This bracket slides along a level arm and holds the bar that carries a MIG gun. Datum: the arm's axis, in the bar's plane.

- **Arm:** 30 mm, its teeth facing the bar, 40 degrees above level. A 20 × 6 × 5 key lies opposite the bar, on a floor 13 mm from the axis, 18 mm toward the carriage. An M8 wing screw presses it.
- **Bar:** 25 mm, 60 mm from the arm, its top leaning 7 degrees toward it. An 8 mm wide rack stands 17 mm from the bar's axis, away from the arm.
- **Stops, along the bar:** a peg comes up to 34 mm below the datum. A 5.5 mm screw head, which reaches 15 mm from the bar's axis toward the arm, comes down to 13 mm below.
- **Pinions:** 14.6 mm, 20.3 mm from the arm's axis and 22.3 mm from the bar's, the latter 10 mm below. Their M16 × 1 bushes seat 22 mm from the teeth's middle.
- **Height lock:** M6 × 35 bolt and hand lever.

The gun's 6 N hangs 109 mm beyond the bar, and its hoses pull sideways with 20 N at the nozzle, up to 235 mm below the datum. Make 200 a year.

The bracket holds two axes that pass at a right angle, 60 mm apart, so it is sand cast in A356 and milled where something slides or seats. The 7 degree lean is built into the arm's keyway and pinion bore, which are turned that far about the arm's axis, and needs no joint.

Each axis has a sleeve 58 mm long with a wall of 6 mm. At the bar, 20 N × 230 mm + 6 N × 109 mm = 5.3 N m becomes a couple of about 90 N at the sleeve's ends. A web 18 mm thick joins the two sleeves.

The bar's sleeve runs from 34 mm below the datum to 24 mm above, so its lower face is the peg's stop. Behind the bar an 8 mm channel, 37 mm deep from the top, takes the screw head and stops it on its floor.

The way for the rack is broached 8.1 mm wide, so the rack also keeps the bar from turning. A 2 mm slit, with lugs milled to 26 mm across, lets the bolt grip the bar. The arm's key has a broached way too, under the wing screw's pad.

The part in build123d (millimetres):

```python
"""Head bracket, drawn with its bar upright along Z and the arm along Y, so the arm's features are turned back by the 7 degree lean."""

from math import acos, cos, pi, radians, sin, tan
from typing import NamedTuple
from build123d import *

X, Y, Z = Vector(1, 0, 0), Vector(0, 1, 0), Vector(0, 0, 1)
PITCH = {2: 0.4, 2.5: 0.45, 3: 0.5, 4: 0.7, 5: 0.8, 6: 1, 8: 1.25, 10: 1, 16: 1}  # M10 and M16 are fine
CLEAR = {2.5: 2.9, 3: 3.4, 4: 4.5, 5: 5.5, 6: 6.6, 8: 9}
DRILL_POINT = 140
LEAD_IN = 0.4
DRAFT = 1.5


class Bore(NamedTuple):
    """A hole from its mouth along way. kind: drill, flat (with a flat floor), tap (depth of thread), ream, or seat (flat floor, bored to size).
    head: diameter and depth of a counterbore. sink: diameter of a 90 degree countersink."""

    at: tuple
    way: Vector
    d: float
    depth: float
    kind: str = "drill"
    through: bool = False
    head: tuple = None
    sink: float = 0

    @property
    def core(self):
        """Diameter and depth of the drilled hole."""
        if self.kind == "tap":
            return round(self.d - PITCH[self.d], 2), self.depth + (0 if self.through else 2 * PITCH[self.d])
        if self.kind == "ream":
            return round(self.d - 0.2, 1), self.depth + (0 if self.through else 0.8)
        return self.d, self.depth

    @property
    def mouth(self):
        return self.sink or (self.d + 2 * LEAD_IN if self.kind in ("ream", "seat") else 0)


class Teeth(NamedTuple):
    """Involute teeth about Z from z = 0 to width, one of them on +X at half the width."""

    module: float
    count: int
    width: float
    shift: float = 0
    helix: float = 0
    backlash: float = 0.1

    @property
    def pitch_r(self):
        return self.module * self.count / 2 / cos(radians(self.helix))

    @property
    def tip_r(self):
        return self.pitch_r + self.module * (1 + self.shift)

    @property
    def lead(self):
        return 2 * pi * self.pitch_r / tan(radians(self.helix))


def oblong(x0, x1, y0, y1, r=0):
    return [(x0, y0, r), (x1, y0, r), (x1, y1, r), (x0, y1, r)]


def place(at=(0, 0, 0), z=Z, x=None):
    return Plane(origin=at, z_dir=z, x_dir=x if x is not None else (Y if abs(Vector(z).X) > 0.9 else X)).location


def point(frame, *at):
    return (frame * Pos(*at)).position


def way(frame, along):
    return point(frame, *along) - frame.position


ARM_D = 30
RACK_SLANT = 40
HAND_PINION = Teeth(1, 12, 14, shift=0.3)
PINION_OFF = HAND_PINION.pitch_r + HAND_PINION.shift * HAND_PINION.module  # from a rack's pitch line
ARM_PITCH_R = ARM_D / 2 - HAND_PINION.module
ARM_KEY_H = 5
KEYWAY_W = 6
KEYWAY_FLOOR = 13
SLEEVE_KEYWAY_TO = KEYWAY_FLOOR + ARM_KEY_H + 0.3
SLEEVE_R, PAD_R, BOSS_R, BOSS_TOP, BOSS_END, PINION_ROOM = 21, 30, 12.5, 22, -15, 8
KNOB_AXIS = Vector(sin(radians(RACK_SLANT)), 0, cos(radians(RACK_SLANT)))
RACK_FACE = Vector(-cos(radians(RACK_SLANT)), 0, sin(radians(RACK_SLANT)))
ARM_PINION_AT = RACK_FACE * (ARM_PITCH_R + PINION_OFF)
LUG_HALF = 13
LUG_R = 9.5
SLIT_W = 2
HEAD_LEAN = 7
HEAD_HALF = 29
HEAD_WING_Y = -18
BAR_X = -60
BAR_D = 25
BAR_SLEEVE_R = 18.5
BAR_SLEEVE_Z = (-34, 24)
HEAD_LUG, HEAD_PINION_Z = (-23.5, -14), -10
BAR_RACK_W = 8
BAR_RACK_R = (11, 17)
BAR_PITCH_R = BAR_RACK_R[1] - HAND_PINION.module
CHANNEL_D = 8
CHANNEL_DEPTH = 37
HEAD_PINION_AT = Vector(BAR_X - BAR_PITCH_R - PINION_OFF, 0, HEAD_PINION_Z)
LEAN = Rot(0, HEAD_LEAN, 0)


def pinion_bores(at, axis):
    """The room for a hand pinion, and the thread for its bush."""
    top = tuple(at + axis * BOSS_TOP)
    return [Bore(top, -axis, 16 - PITCH[16], BOSS_TOP + PINION_ROOM), Bore(top, -axis, 16, 15, "tap")]


def arm_bores(at, half, wing_y):
    return [Bore(tuple(at + Y * half), -Y, ARM_D, 2 * half, "seat", True), *pinion_bores(at + ARM_PINION_AT, KNOB_AXIS),
            Bore(tuple(at + Vector(PAD_R + 1, wing_y, 0)), -X, 8, PAD_R - ARM_D / 2 + 3, "tap", True)]


def lug_bore(at, along):
    """The clamp bolt passes free through both lugs."""
    return Bore(tuple(at - along * LUG_HALF), along, CLEAR[6], 2 * LUG_HALF, through=True)


HEAD_ARM_BORES = [b._replace(at=tuple(point(LEAN.inverse(), *b.at)), way=way(LEAN.inverse(), b.way))
                  for b in arm_bores(Vector(), HEAD_HALF, HEAD_WING_Y)]
HEAD_BORES = [Bore((BAR_X, 0, BAR_SLEEVE_Z[1]), -Z, BAR_D, BAR_SLEEVE_Z[1] - BAR_SLEEVE_Z[0], "seat", True), *HEAD_ARM_BORES,
              Bore((BAR_X + BAR_D / 2, 0, BAR_SLEEVE_Z[1]), -Z, CHANNEL_D, CHANNEL_DEPTH, "flat"),
              *pinion_bores(HEAD_PINION_AT, Y), lug_bore(Vector(BAR_X, *HEAD_LUG), X)]
LUG_STEP = HEAD_LUG[0] + 8
RACK_WAY_W, RACK_WAY_TO = BAR_RACK_W + 0.1, BAR_RACK_R[1] + 0.3


def corners(points):
    """For each corner of an outline: where its arc starts, its middle, where it ends, and its radius (negative if it turns right)."""
    out = []
    for before, here, after in zip(points[-1:] + points[:-1], points, points[1:] + points[:1]):
        p, r = Vector(*here[:2]), here[2] if len(here) > 2 else 0
        u, v = (Vector(*before[:2]) - p).normalized(), (Vector(*after[:2]) - p).normalized()
        half = acos(max(-1, min(1, u.dot(v)))) / 2
        if r and half < pi / 2 - 1e-6:
            out.append((p + u * (r / tan(half)), p + (u + v).normalized() * (r / sin(half) - r), p + v * (r / tan(half)), r if v.cross(u).Z > 0
                        else -r))
        else:
            out.append((p, p, p, 0))
    return out


def outline(points):
    """The face inside an outline, on the XY plane and looking up."""
    if sum(a[0] * b[1] - a[1] * b[0] for a, b in zip(points, points[1:] + points[:1])) < 0:
        points = points[::-1]
    turns, edges = corners(points), []
    for (start, middle, end, r), following in zip(turns, turns[1:] + turns[:1]):
        if r:
            edges.append(Edge.make_three_point_arc(start, middle, end))
        if (following[0] - end).length > 1e-6:
            edges.append(Edge.make_line(end, following[0]))
    return Face(Wire(edges))


def prism(points, z0, z1, draft=0, edge=0):
    """An outline drawn from z0 to z1, narrowing by the draft, its last edge rounded."""
    with BuildPart() as p:
        face = outline(points) if z1 > z0 else -outline(points)
        extrude(face.moved(Pos(0, 0, z0)), abs(z1 - z0), taper=draft)
        if edge:
            fillet(p.edges().group_by(Axis.Z)[-1 if z1 > z0 else 0], edge)
    return p.part


def across(points, y0, y1, draft=0, edge=0):
    """The same for an outline of (x, z), drawn from y0 to y1."""
    return prism(points, -y0, -y1, draft, edge).moved(Plane.XZ.location)


def parted(points, half, edge=0):
    """An outline of (x, z), drawn to both sides of a parting at y = 0 with a casting's draft."""
    return across(points, 0, half, DRAFT, edge) + across(points, 0, -half, DRAFT, edge)


def turned(profile):
    with BuildPart() as p:
        revolve(outline(profile).moved(Plane.XZ.location), Axis.Z)
    return p.part


def rod(d, z0, z1, bore=0, chamfer=0):
    c, r = chamfer, d / 2
    return turned([(bore / 2, z0), *([(r - c, z0), (r, z0 + c), (r, z1 - c), (r - c, z1)] if c else [(r, z0), (r, z1)]), (bore / 2, z1)])


def block(x0, x1, y0, y1, z0, z1):
    return Solid.make_box(x1 - x0, y1 - y0, z1 - z0, Plane((x0, y0, z0)))


def drill(bores):
    """Cuts the holes from the piece that is being built."""
    holes = []
    for b in bores:
        core, deep = b.core
        top = b.head[1] if b.head else 0
        profile = [(0, -0.01), *([(b.head[0] / 2, -0.01), (b.head[0] / 2, top), (b.d / 2, top)] if b.head else
                                 [(b.mouth / 2 + 0.01, -0.01), (b.d / 2, (b.mouth - b.d) / 2)] if b.mouth > b.d else [(b.d / 2, -0.01)])]
        if b.through or b.kind in ("seat", "flat"):
            profile += [(b.d / 2, b.depth + 0.01 * b.through), (0, b.depth + 0.01 * b.through)]
        else:
            profile += [(b.d / 2, b.depth), *([(core / 2, b.depth), (core / 2, deep)] if core < b.d else []),
                        (0, deep + core / 2 / tan(radians(DRILL_POINT / 2)))]
        holes.append(turned(profile).moved(place(b.at, b.way)))
    if holes:
        add(holes, mode=Mode.SUBTRACT)


def blend(part, r):
    """Rounds the hollow corners of the casting that is being built."""
    beside = {}
    for face in part.faces():
        for edge in face.edges():
            beside.setdefault(edge, []).append(face.normal_at(edge @ 0.5))
    sharp = {edge: ways[0] - ways[1] for edge, ways in beside.items() if len(ways) == 2 and ways[0].dot(ways[1]) < 0.95}
    fillet([edge for edge, aside in sharp.items() if part.is_inside(edge @ 0.5 + aside.normalized() * 0.05)], r)


def cast_barrel(r, z0, z1, stock, edge=0):
    """A round that lies in the parting; stock on its ends rises toward the axis, for draft."""
    if not stock:
        return rod(2 * r, z0, z1)
    return turned([(0, z0 - stock - r / 20), (r, z0 - stock), (r, z1 + stock), (0, z1 + stock + r / 20)])


def arm_sleeve(half, stock):
    """The sleeve round the arm, with the pad for the wing screw and the boss for the pinion."""
    end = SLEEVE_R - half * tan(radians(DRAFT))
    with BuildPart() as p:
        add(turned([(0, -half), (end, -half, 2), (SLEEVE_R, 0), (end, half, 2), (0, half)]).moved(place(z=Y)))
        add(parted(oblong(10, PAD_R + 0.7, -8, 8, 4), half - 3, 1.5))
        add(turned([(0, BOSS_END), (BOSS_R, BOSS_END, BOSS_R - 1), (BOSS_R, BOSS_TOP + stock),
                    (0, BOSS_TOP + stock * 1.4)]).moved(place(ARM_PINION_AT, KNOB_AXIS, Y)))
    return p.part


def sleeve_keyway(half):
    return block(0, SLEEVE_KEYWAY_TO, -half - 1, half + 1, -KEYWAY_W / 2, KEYWAY_W / 2)


def head_bracket_casting(stock=0):
    (low, high), (lug_y, lug_z) = BAR_SLEEVE_Z, HEAD_LUG
    with BuildPart() as p:
        add(cast_barrel(BAR_SLEEVE_R, low, high, stock).moved(Pos(BAR_X, 0, 0) * Rot(0, 0, 20)))
        add(arm_sleeve(HEAD_HALF, stock).moved(LEAN.inverse()))
        add(parted(oblong(BAR_X + 10, -8, -6, 16, 4), 9, 3))
        add(parted(oblong(BAR_X - 22, BAR_X - 8, low + 2, high - 2, 3), 8.5, 2))
        drop = lambda z: BOSS_R - abs(z) * tan(radians(DRAFT))
        add(turned([(0, BOSS_END), (drop(BOSS_END), BOSS_END, 6), (BOSS_R, 0), (drop(BOSS_TOP + stock), BOSS_TOP + stock),
                    (0, BOSS_TOP + stock)]).moved(place(HEAD_PINION_AT, Y)))
        add(across(oblong(BAR_X - LUG_HALF - 2.6, BAR_X + LUG_HALF + 2.6, lug_z - LUG_R, lug_z + LUG_R, 2), 0, lug_y - 8.5, DRAFT, 1))
        blend(p.part, 1.5)
    return p.part


with BuildPart() as p:
    add(head_bracket_casting())
    for s in (-1, 1):
        add(block(BAR_X + s * (LUG_HALF + 2) - 2, BAR_X + s * (LUG_HALF + 2) + 2, -40, LUG_STEP, HEAD_LUG[1] - 12, HEAD_LUG[1] + 12),
            mode=Mode.SUBTRACT)
    drill(HEAD_BORES)
    add(sleeve_keyway(HEAD_HALF).moved(LEAN.inverse()), mode=Mode.SUBTRACT)
    add(block(BAR_X - RACK_WAY_TO, BAR_X, -RACK_WAY_W / 2, RACK_WAY_W / 2, -40, 40), mode=Mode.SUBTRACT)
    add(block(BAR_X - SLIT_W / 2, BAR_X + SLIT_W / 2, -40, 0, -40, 40), mode=Mode.SUBTRACT)

result = p.part
```
